Design the pump-side port flange of a 300 mm high vacuum gate valve. Datum: its outer face and axis.

- Pump: a CF300 flange with through holes. Face 356 mm, 30 x M10 on 325.4 mm, 2 mm copper gasket in a 313.5 mm recess, knife tip at 307.3 mm and 0.65 mm deep.
- Body: a 6 mm plate of 304L, 33 to 39 mm behind the datum. Its opening is 416 mm round, with flats 390 mm apart.
- Four hardened pads, 24 x 26 x 9 mm on 0.2 to 0.8 mm shims, tops about level with the plate's vacuum side. They sit 177 mm either side of the axis, at -64.5 and +59.5 mm along the valve. Each takes an M4 screw, 7 mm nearer the axis, and 3 kN from the locked gate.

Bore 300 mm, 1e-9 mbar, helium leak tests, 150 °C bakes; 120 a year.

This flange is a pump port and also the anvil for the locked gate. The pads reach about 204 mm from the axis, well outside the 356 mm face, so the ring grows to 425 mm. A 415.6 mm spigot passes through the body plate and ends level with it. Its flats square the bolt circle to the body.

The pad pockets are 9.5 mm deep, more than the 6 mm plate could hold. Under a pad the steel sees 3,000 / (24 x 26) = 4.8 MPa, which soft 304L bears easily.

304L also welds readily to the plate's like steel. The ring is turned, then the flats, pockets and holes are milled. The knife edge is cut after welding, which would distort it.

The M10 threads are 18 mm deep and blind. Their core holes end 17 mm short of the inner face. Two radial grooves, 2.5 mm wide, let helium reach the gasket from outside.

The part in CadQuery (millimetres):

```python
"""Rear flange. The tapped side: it bears the locked carriage, on a track pad in each pocket."""

from math import radians, tan
import cadquery as cq

FACE_TO_FACE, BORE = 118, 300
GAP = 40
PLATE_T = 6
FLANGE_D, FLANGE_STEP = 425, 1.5
SPIGOT_D, SPIGOT_FLATS = 416, 390  # the spigot reaches out under the track pads
FLANGE_T = (FACE_TO_FACE - GAP) / 2 - PLATE_T
SPIGOT_Z = -FLANGE_T - PLATE_T
CF_D, CF_CIRCLE, CF_HOLES, CF_TAP = 356, 325.4, 30, 18
CF_WALL, CF_TIP, CF_TIP_DEPTH, CF_FLOOR, CF_FLANK = 313.5, 307.3, 0.65, 1.2, 20
LEAK_W, LEAK_DEPTH = 2.5, 1.2
STUD_D = 10
SOCKET_PLAY = 0.2
TRACK_L = 24
TRACK_W = 26
TRACK_T = 9
TRACK_R = 4
TRACK_LAG = 2.5
TRACK_Y = 177
TRACK_SCREW_Y = -7
SHIM_T = 0.5
TRACK_DEPTH = TRACK_T + SHIM_T
LINK_X = 62
END_PLAY = 0.2
WHEELS_X = (-LINK_X, LINK_X)
PITCH = {2: 0.4, 3: 0.5, 4: 0.7, 5: 0.8, 6: 1, 8: 1.25, 10: 1.5, 12: 1.75}
TRACKS = [(s * x - TRACK_LAG, s) for s in (1, -1) for x in WHEELS_X]  # the pads' middles, and their sides


def tap(places, d, depth, way=-1):
    """A blind thread, with its core hole two and a half pitches deeper."""
    thread = places.circle(d / 2).extrude(way * depth)
    core = places.circle(round(d - PITCH[d], 1) / 2).extrude(way * (depth + 2.5 * PITCH[d]))
    return thread.union(core)


def flange_profiles():
    """A flange's section: its outside, the gasket's recess with the knife edge, and its bore."""
    flank = CF_TIP_DEPTH + (CF_WALL - CF_TIP) / 2 * tan(radians(CF_FLANK))
    spigot, rim = SPIGOT_D / 2 - SOCKET_PLAY, FLANGE_D / 2
    outside = [(spigot, SPIGOT_Z), (spigot, -FLANGE_T), (rim, -FLANGE_T), (rim, -FLANGE_STEP - 0.5), (rim - 0.5, -FLANGE_STEP),
               (CF_D / 2 + FLANGE_STEP, -FLANGE_STEP), (CF_D / 2, 0)]
    recess = [(CF_WALL / 2, 0), (CF_WALL / 2, -flank), (CF_TIP / 2, -CF_TIP_DEPTH), (CF_TIP / 2 - 0.3, -CF_FLOOR)]
    return outside, recess, [(BORE / 2, -CF_FLOOR), (BORE / 2, SPIGOT_Z + 0.5), (BORE / 2 + 0.5, SPIGOT_Z)]


def cf_flange():
    """CF300 face at z = 0; the spigot passes through the port plate, and its flats square the stud circle to the body."""
    outside, recess, bore = flange_profiles()
    body = cq.Workplane("XZ").polyline(outside + recess + bore).close().revolve(360, (0, 0, 0), (0, 1, 0))

    across = SPIGOT_FLATS - 2 * SOCKET_PLAY
    spigot_plane = cq.Workplane("XY", origin=(0, 0, SPIGOT_Z))
    square = spigot_plane.rect(across, across).extrude(PLATE_T)
    flats = spigot_plane.circle(FLANGE_D / 2).extrude(PLATE_T).cut(square)

    studs = tap(cq.Workplane("XY").polarArray(CF_CIRCLE / 2, 0, 360, CF_HOLES), STUD_D, CF_TAP)
    leak_y = (CF_WALL + CF_D) / 4
    grooves = (  # leak-test grooves
        cq.Workplane("XY")
        .pushPoints([(0, leak_y), (0, -leak_y)])
        .rect(LEAK_W, (CF_D - CF_WALL) / 2 + 2 * FLANGE_STEP)
        .extrude(-LEAK_DEPTH)
    )
    return body.cut(flats).cut(studs).cut(grooves)


pockets = (
    cq.Workplane("XY", origin=(0, 0, SPIGOT_Z))
    .pushPoints([(x, s * TRACK_Y) for x, s in TRACKS])
    .rect(TRACK_L + END_PLAY, TRACK_W + END_PLAY)
    .extrude(TRACK_DEPTH)
    .edges("|Z")
    .fillet(TRACK_R)
)
screws = tap(
    cq.Workplane("XY", origin=(0, 0, SPIGOT_Z + TRACK_DEPTH))
    .pushPoints([(x, s * (TRACK_Y + TRACK_SCREW_Y)) for x, s in TRACKS]),
    4, 8.5, way=1,
)

result = cf_flange().cut(pockets).cut(screws)
```
